- Takes drive from a steering unit into the first gear stage of a crawler's final drive.
- Positions along the shaft, outward from the machine's centre plane:
  - splined sleeve, module 3 with 21 teeth, its bore from 378 to 462 mm
  - lip seal for a 70 mm shaft, 478 to 488 mm
  - roller bearings of 70 mm bore and 31 mm width, at 489 to 520 and 670 to 701 mm
  - mating gear, module 6 with 77 teeth, 530 to 650 mm, on a centre distance of 288 mm
- Torque: 2.7 kN m in steady work, 3.95 kN m at peak, both ways.
- Inner bearing and seal go on over the splined end.
- Runs in oil; the sleeve can sit slightly out of line.
- Ten needed each year.

A 288 mm centre distance at module 6 means 96 teeth in all, so the pinion has 19. It is cut in one piece with its shaft: turned from 42CrMo4, hobbed and induction-hardened.

The teeth are 130 mm wide, 5 mm more than the gear at each side, so the gear always bears over its full width. At peak the tooth force is 3,950 / 0.057 = 69 kN, about 310 MPa at the root by the Lewis formula.

The spline is 69 mm over its tips, so the 70 mm bearing passes over it. Behind it a 55 mm neck lets the hob run out. This is the weakest section in torsion: 121 MPa at peak. The spline teeth are crowned to accept the sleeve's misalignment.

At 468 mm the neck steps up to the seal's seat, with a 3 mm radius in the inner corner. With the 0.4 mm radius that a turning tool leaves, the stress there would be about 2.6 times as high as in the neck, 315 MPa at peak and reversing, which 42CrMo4 does not stand for long. The 3 mm radius holds it to about 195 MPa. It begins at 465 mm, 3 mm clear of the sleeve.

The seal's lip is 1 to 2 mm tighter than the shaft and would catch on a 0.5 mm chamfer. The seat therefore has a lead-in that rises from 65 to 70 mm over a length of 5 mm, and ends 5 mm short of the seal. On its way there the lip stretches over the spline by up to 1 mm. So that the teeth do not cut it, their tips are bevelled by 0.5 mm along both flanks and chamfered at both ends, and these edges are brushed round.

Shoulders of 84 mm locate both bearings. They lie below the 99 mm root of the gear teeth, so the hob clears them.

CAD program (CadQuery, mm):

```python
"""Pinion shaft."""

import math
import cadquery as cq


def polar(r, angle):
    return r * math.cos(math.radians(angle)), r * math.sin(math.radians(angle))


SEAT_GRIP = 0.02
SPLINE_MODULE, SPLINE_LASH = 3, 0.1  # involute splines, centred on their flanks
SPLINE_EDGE = 0.5  # bevel along the tips of the spline teeth, brushed round to spare the seal's lip
MODULE = 6
PINION_TEETH = 19
BACKLASH = 0.3
GEAR_X = 530
GEAR_T = 120
PINION_X = 380
PINION_D = 70
PINION_BEARING_W = 31
PINION_SPLINES = 21
PINION_SPLINE = (PINION_X, PINION_X + 62)
GEAR_CASE_W = 150
PINION_FACE = (GEAR_X - 5, GEAR_X + GEAR_T + 5)
HULL_IN = 480
HULL_T = 40
HULL_OUT = HULL_IN + HULL_T
GEAR_COVER_X = HULL_OUT + GEAR_CASE_W
INNER_SEAL_X = HULL_IN - 2


def half_tooth(module, count, lash, r):
    """Half the angle of an involute tooth of 20 degrees at the radius r."""
    pitch_r = module * count / 2
    unrolled = [math.tan(a) - a for a in (math.radians(20), math.acos(min(pitch_r * math.cos(math.radians(20)) / r, 1)))]
    return math.degrees((math.pi * module / 2 - lash) / (2 * pitch_r) + unrolled[0] - unrolled[1])


def gear_teeth(count, module=MODULE, lash=BACKLASH, edge=0):
    """The arcs around involute teeth, the first one on the x axis; `edge` bevels their tips."""
    pitch_r = module * count / 2
    root_r, tip_r = pitch_r - 1.25 * module, pitch_r + module

    def half(r):
        return half_tooth(module, count, lash, r)

    low_r, top_r = root_r + 0.55 * module, tip_r - edge
    land = half(tip_r) - math.degrees(edge / tip_r)
    spans = [(low_r, (2 * low_r + pitch_r) / 3, pitch_r), (pitch_r, (pitch_r + top_r) / 2, top_r)]
    flank = [[(root_r + up * module, half(low_r) + math.degrees(out * module / root_r)) for up, out in ((0, 0.38), (0.18, 0.11), (0.55, 0))]]  # root fillet
    flank += [[(r, half(r)) for r in span] for span in spans]
    foot = flank[0][0][1]
    tooth = [[(r, -a) for r, a in arc] for arc in flank] + [[(tip_r, k * land) for k in (-1, 0, 1)]]
    tooth += [arc[::-1] for arc in flank[::-1]] + [[(root_r, a) for a in (foot, 180 / count, 360 / count - foot)]]
    return [[polar(r, a + 360 * k / count) for r, a in arc] for k in range(count) for arc in tooth]


def hobbed(count, span, module=MODULE, lash=BACKLASH, edge=0):
    """What the hob takes away: a ring around the teeth."""
    arcs = gear_teeth(count, module, lash, edge)
    last = arcs[0][0]
    ring = cq.Workplane("XY", origin=(0, 0, span[0])).circle(module * (count + 3) / 2).moveTo(*last)
    for start, middle, end in arcs:
        if math.dist(last, start) > 1e-6:
            ring = ring.lineTo(*start)
        ring = ring.threePointArc(middle, end)
        last = end
    return ring.close().extrude(span[1] - span[0])


def make_pinion_blank():
    end = GEAR_COVER_X + PINION_BEARING_W
    tip = MODULE * (PINION_TEETH + 2) / 2
    r = (PINION_D + SEAT_GRIP) / 2
    splined = SPLINE_MODULE * (PINION_SPLINES + 2) / 2
    return (
        cq.Workplane("XZ")
        .moveTo(0, PINION_X)
        .lineTo(splined - 2, PINION_X)
        .lineTo(splined, PINION_X + 2)
        .lineTo(splined, PINION_SPLINE[1] - 1)
        .lineTo(splined - 1, PINION_SPLINE[1])
        .lineTo(55 / 2, PINION_SPLINE[1])
        # radius against fatigue, and lead-in for the seal's lip
        .lineTo(55 / 2, INNER_SEAL_X - 13)
        .tangentArcPoint((55 / 2 + 3, INNER_SEAL_X - 10), relative=False)
        .lineTo(65 / 2, INNER_SEAL_X - 10)
        .lineTo(r, INNER_SEAL_X - 5)
        .lineTo(r, HULL_OUT)
        .lineTo(84 / 2, HULL_OUT)
        .lineTo(84 / 2, PINION_FACE[0])
        .lineTo(tip, PINION_FACE[0])
        .lineTo(tip, PINION_FACE[1])
        .lineTo(84 / 2, PINION_FACE[1])
        .lineTo(84 / 2, GEAR_COVER_X)
        .lineTo(r, GEAR_COVER_X)
        .lineTo(r, end - 1)
        .lineTo(r - 1, end)
        .lineTo(0, end)
        .close()
        .revolve(360, (0, 0, 0), (0, 1, 0))
    )


result = (
    make_pinion_blank()
    .cut(hobbed(PINION_TEETH, PINION_FACE))
    .cut(hobbed(PINION_SPLINES, PINION_SPLINE, SPLINE_MODULE, SPLINE_LASH, SPLINE_EDGE))  # drawn straight; its teeth are crowned when they are cut
)
```
